First gear of a small toy drive, on a brushed motor that runs at up to 18,000 rpm and stalls at 2.5 mN·m.

Take the motor's front face as zero, along its shaft. The shaft is knurled, 2 mm thick, and ends at 8 mm. A boss around it stands 1.6 mm high. The driven gear is a crown gear of 30 teeth, module 0.5, whose axis crosses the shaft's line at 10.4 mm. Its teeth pass the shaft between 1.9 and 3.0 mm; their tips lie 1.7 mm from the shaft's axis and their roots 2.8 mm. The crown gear's hub, radius 1.9 mm, turns just beyond the shaft's end.

We want at least 3.5:1 here. The gear must stay on without glue. It runs greased, indoors; 100,000 a year.

At least 3.5:1 against 30 teeth allows eight teeth at most. Seven would leave only 0.4 mm between tooth root and shaft bore; eight leave 0.64 mm. So it has eight, for 3.75:1.

It is moulded in acetal, which runs quietly at this speed and can be pressed straight onto steel. The bore is 1.92 mm, 0.08 under the shaft.

The crown gear uses only about 1 mm of tooth length. The pinion is still 5 mm long, because the rest is grip on the shaft. Seated at 1.8 mm it clears the motor's boss by 0.2 mm, and its far end at 6.8 mm stays 1.7 mm from the crown gear's hub.

The teeth are shifted outward by 0.3 module to thicken their roots. Their tips, at radius 2.58 mm, still clear the crown gear's tooth roots by 0.2 mm.

CAD program (build123d, mm):

```python
"""Motor pinion. z = 0 is its end next to the motor, which sits 1.8 mm from the motor's front face."""

from functools import cache
from math import acos, cos, degrees, pi, radians, sin, tan
from build123d import *

DRAFT = 0.6
MODULE = 0.5
PRESSURE = 20
PINION_TEETH = 8
PRESS = 0.08
PINION_L = 5
MOTOR_SHAFT = 2


def polar(r, angle):
    return (r * cos(radians(angle)), r * sin(radians(angle)))


def drafted(outline, plane, start, end, angle):
    """An outline drawn out from start to end along the plane's normal; it shrinks by the draft angle on the way."""
    with BuildPart() as prism:
        for solid in extrude(outline, abs(end - start), dir=(0, 0, 1), mode=Mode.PRIVATE).solids():
            add(solid.draft(solid.faces().filter_by(Axis.Z, reverse=True), Plane.XY, angle) if angle else solid)
        if end < start:
            mirror(about=Plane.XY, mode=Mode.REPLACE)
    return plane.offset(start) * prism.part


def along_z(outline, start, end, angle=DRAFT):
    return drafted(outline, Plane.XY, start, end, angle)


def disc(r, *centres):
    with BuildSketch() as outline:
        with Locations(*(centres or [(0, 0)])):
            Circle(r)
    return outline.sketch


def gear_outline(teeth, shift, first, addendum, dedendum, thinner=0):
    """Involute teeth; first is the angle of one tooth."""
    pitch, alpha = MODULE * teeth / 2, radians(PRESSURE)
    base, tip, root = pitch * cos(alpha), pitch + MODULE * (addendum + shift), pitch - MODULE * (dedendum - shift)
    low = max(base, root)

    def flank(r, centre, way):
        roll = acos(base / max(r, base))
        return polar(r, centre + way * degrees((pi / 2 + 2 * shift * tan(alpha) - thinner / MODULE) / teeth + tan(alpha) - alpha - tan(roll) + roll))

    with BuildSketch() as outline:
        with BuildLine():
            for k in range(teeth):
                centre = first + 360 * k / teeth
                for way in (-1, 1):
                    ThreePointArc(*[flank(r, centre, way) for r in (low, (low + tip) / 2, tip)])
                    if root < base:
                        Line(flank(root, centre, way), flank(base, centre, way))
                Line(flank(tip, centre, -1), flank(tip, centre, 1))
                Line(flank(root, centre, 1), flank(root, centre + 360 / teeth, -1))
        make_face()
    return outline.sketch


@cache
def make_motor_pinion():
    with BuildPart() as pinion:
        extrude(gear_outline(PINION_TEETH, 0.3, 180, 0.85, 1.1), PINION_L)
        add(along_z(disc((MOTOR_SHAFT - PRESS) / 2), 0, PINION_L, 0), mode=Mode.SUBTRACT)
    return pinion.part


result = make_motor_pinion()
```
